If a robot's table overruns, two rubber buffers catch it, and this part holds them at the end of the table's aluminium bed. The bed offers two seats, 26.5 to 41.5 mm either side of its centre line, each with a 1.5 mm shoulder outside and an M4 thread 34 mm from the centre line and 7 mm from the bed's end; measured from these seats, the buffers' M4 studs, 10 mm long, sit 20 mm up and 22 mm either side, and a sheet end plate is held by M3 screws 19 mm up and 44 mm either side. A hex key must pass along the centre line 1 mm above the seats. At one end of the bed the belt tensioner's tail, 20 mm wide about the centre line and reaching 8 mm above the seats, also lies under the block. There is room for 15 mm along the bed, 55 mm to each side and 27 mm upward. Each buffer can push with about 500 N; 400 are needed a year.

Two buffers push with 1,000 N, 20 mm above the seats, and try to tip the block over its outer edge. The holding screws are 7 mm from that edge, so each takes 1,000 × 20 / 7 / 2 = 1,430 N, which an M4 bears.

The block is milled from 6061, 104 mm wide and 14 mm long. Two feet stand on the seats, 1 mm inside the shoulders. Between them an arch 28 mm wide and 10 mm high lets the key through and clears the tensioner's tail by 4 mm at each side and 2 mm above. Its corners have a 3.2 mm radius for a 6 mm cutter.

The top is 25 mm above the seats, to give the buffers' threads metal all round. A screw through that full height would be long, so the heads are sunk 11 mm and M4 × 20 screws reach 6 mm into the bed. The buffers' threads are 12 mm deep for the 10 mm studs. The outer wings carry the end plate's threads.

The part in build123d (millimetres):

```python
"""Y end block. x runs from the bed's end toward its middle, y from its centre line, z from its underside: the seats lie at z = 12."""

from collections import namedtuple
from build123d import *

RIGHT = (1, 0, 0)
LEFT = (-1, 0, 0)
BACK = (0, 1, 0)
UP = (0, 0, 1)
BOTH = (-1, 1)
CUT = Mode.SUBTRACT
STANDING = (Align.CENTER, Align.CENTER, Align.MIN)
Y_RAIL_OFF = 34
BUFFER_OFF = 22
BUFFER_Z = 32
END_BLOCK_T = 14
Screws = namedtuple("Screws", "kind d length grip out seats")
PITCH = {3: 0.5, 4: 0.7, 5: 0.8, 6: 1, 8: 1.25}
CLEARANCE = {3: 3.4, 4: 4.5, 5: 5.5, 6: 6.6}
COUNTERBORE = {3: 6.2, 4: 7.6, 5: 9.5, 6: 11}


def point(frame, x=0, y=0, z=0):
    return [round(v, 4) for v in (frame * Pos(x, y, z)).position]


def facing(at, out):
    return Plane(origin=tuple(at), z_dir=tuple(out)).location


END_BLOCK_SCREWS = Screws("Cap", 4, 20, 14, UP, [(END_BLOCK_T / 2, s * Y_RAIL_OFF, 26) for s in BOTH])
END_PLATE_SCREWS = Screws("Button", 3, 8, 2, LEFT, [(-2, s * 44, 31) for s in BOTH])


def buffer_seats(axis, x):
    """The places of the two buffers on the face at x; only their positions are used here."""
    return [axis * facing((x, s * BUFFER_OFF, BUFFER_Z), LEFT if x > 0 else RIGHT) for s in BOTH]


def rod(starts, way, d, length, mode=Mode.ADD):
    with Locations(*[facing(p, way) for p in starts]):
        Cylinder(d / 2, length, align=STANDING, mode=mode)


def drill(starts, way, d, depth):
    rod(starts, way, d, depth, CUT)


def outline(points):
    """A face through (x, y) or (x, y, corner radius)."""
    with BuildSketch() as sketch:
        with BuildLine():
            Polyline(*[p[:2] for p in points], close=True)
        make_face()
        for p in points:
            if len(p) > 2:
                fillet(sketch.vertices().sort_by_distance((p[0], p[1], 0))[0], p[2])
    return sketch.sketch


def mirrored(half):
    """A whole outline from its right half."""
    return half + [(-p[0], *p[1:]) for p in reversed(half)]


def prism(face, axis, start, end, mode=Mode.ADD):
    """Extrudes a face that is drawn in (y, z), (x, z) or (x, y) along X, Y or Z."""
    plane, way = {"X": (Plane.YZ.offset(start), RIGHT), "Y": (Plane.XZ.offset(-start), BACK), "Z": (Plane.XY.offset(start), UP)}[axis]
    extrude(plane.location * face, amount=end - start, dir=way, mode=mode)


def clearance(screws, sink=0, d=None):
    """Through holes for these screws, with their countersinks, or counterbores so deep."""
    drill(screws.seats, -Vector(screws.out), d or CLEARANCE[screws.d], screws.grip)
    if sink:
        drill(screws.seats, screws.out, COUNTERBORE[screws.d] + 0.6 * (screws.kind == "Button"), sink)
    if screws.kind == "Countersunk":
        r = 1.12 * screws.d + 0.02
        with Locations(*[facing(p, -Vector(screws.out)) for p in screws.seats]):
            Cone(r, 1, r - 1, align=STANDING, mode=CUT)


def tap(mouths, way, d, deep):
    """Blind threads, drilled three pitches deeper."""
    core, depth = d - PITCH[d], deep + 3 * PITCH[d]
    drill(mouths, way, d, deep)
    drill(mouths, way, core, depth)


def tapped(screws, through=0):
    """The threads that these screws go into: through a wall so thick, or blind."""
    way = -Vector(screws.out)
    mouths = [Vector(p) + way * screws.grip for p in screws.seats]
    if through > 3 * screws.d:
        drill(mouths, way, screws.d, 2.5 * screws.d)
        drill(mouths, way, screws.d - PITCH[screws.d], through)
    elif through:
        drill(mouths, way, screws.d, through)
    else:
        tap(mouths, way, screws.d, screws.length - screws.grip + 2 * PITCH[screws.d])


with BuildPart() as block:
    prism(outline(mirrored([(14, 22, 3.2), (14, 12), (40.5, 12), (40.5, 22, 3.2), (52, 22), (52, 37)])), "X", 0, END_BLOCK_T)
    for seat in buffer_seats(Pos(), END_BLOCK_T):
        tap([point(seat)], LEFT, 4, END_BLOCK_T - 2)
    clearance(END_BLOCK_SCREWS, sink=11)
    tapped(END_PLATE_SCREWS)

result = block.part
```
